Our spraying drone stands on four round carbon legs, 16 mm in diameter, which end in a plain saw cut. Each leans 32 degrees from the vertical. Measured along the leg, its end stops 12 mm short of the ground.

Design what goes on that end. It should stand flat on the ground, protect the cut carbon, grip wet grass and truck beds, and stay on when the drone lifts off from mud. A dealer must be able to change it without special tools.

The full drone weighs 206 N, so a foot normally carries about 52 N. In a bad landing one foot may take all 206 N. It will meet sun, frost, fertiliser and pesticides. We need 800 a year.

Rubber answers grip, shock and protection at once, and EPDM stands the weather. The foot is moulded round a core pin, with the parting at the sole, so everything draws along the leg.

The pocket is 15.2 mm wide for the 16 mm tube. That stretch holds the foot over 23 mm of leg without glue, and a dealer can pull it off. A small chamfer at the mouth starts the tube.

The sole is cut at 32 degrees to the leg, so it lies flat. This brings it closest to the tube at one side, where 6 mm of rubber remain under the carbon edge. The outside widens from 19.5 mm at the top to about 24 mm at the ground, and the sole's edge is rounded by 1.5 mm.

The model, in build123d:

```python
"""Foot. The origin is where the leg's axis meets the ground; z points up the leg, so the sole lies aslant."""

import math
from build123d import *

LOW_Z = 281
LEG_D = 16
LEG_ROOT, FOOT_AT = (174, 13), (222, 183)  # along and across the arm
SOCKET_FLOOR = 13
FOOT_H, FOOT_TOP_D, FOOT_SOLE_D, FOOT_FLOOR, FOOT_GRIP = 35, 19.5, 24, 12, 0.8
LOW = (Align.CENTER, Align.CENTER, Align.MIN)
HIGH = (Align.CENTER, Align.CENTER, Align.MAX)


def sin(a):
    return math.sin(math.radians(a))


def cos(a):
    return math.cos(math.radians(a))


LEGS_PLANE = Plane((LEG_ROOT[0], 0, 0), x_dir=(0, 1, 0), z_dir=(LOW_Z, 0, FOOT_AT[0] - LEG_ROOT[0]))  # both legs of an arm lie in it; y points up


def leg_axis(side):
    """In the arm's frame, from the root of a leg: z points up the leg, x out of the legs' plane. And the length to the floor."""
    root, foot = Vector(LEG_ROOT[0], side * LEG_ROOT[1], 0), Vector(FOOT_AT[0], side * FOOT_AT[1], -LOW_Z)
    up = (root - foot).normalized()
    return Location(Plane(root, x_dir=LEGS_PLANE.z_dir, z_dir=up)), (root - foot).length


LEG_LEAN = math.degrees(math.acos(LOW_Z / leg_axis(1)[1]))
LEG_L = round(leg_axis(1)[1] - SOCKET_FLOOR - FOOT_FLOOR)
FOOT_SEAT = leg_axis(1)[1] - SOCKET_FLOOR - LEG_L
SOLE = Plane((0, 0, 0), z_dir=(sin(LEG_LEAN), 0, cos(LEG_LEAN)))


def foot_outside():
    with BuildPart() as p:
        with Locations((0, 0, FOOT_H)):
            Cone(FOOT_SOLE_D / 2 + 0.7, FOOT_TOP_D / 2, FOOT_H + 11, align=HIGH)
        split(bisect_by=SOLE)
        fillet(p.faces().filter_by(GeomType.PLANE).sort_by(Axis.Z)[0].edges(), 1.5)
    return p.part


with BuildPart() as p:
    add(foot_outside())
    with Locations((0, 0, FOOT_SEAT)):
        Cylinder((LEG_D - FOOT_GRIP) / 2, FOOT_H, align=LOW, mode=Mode.SUBTRACT)
    chamfer(p.edges().group_by(Axis.Z)[-1].sort_by(SortBy.RADIUS)[0], 0.7)

result = p.part
```
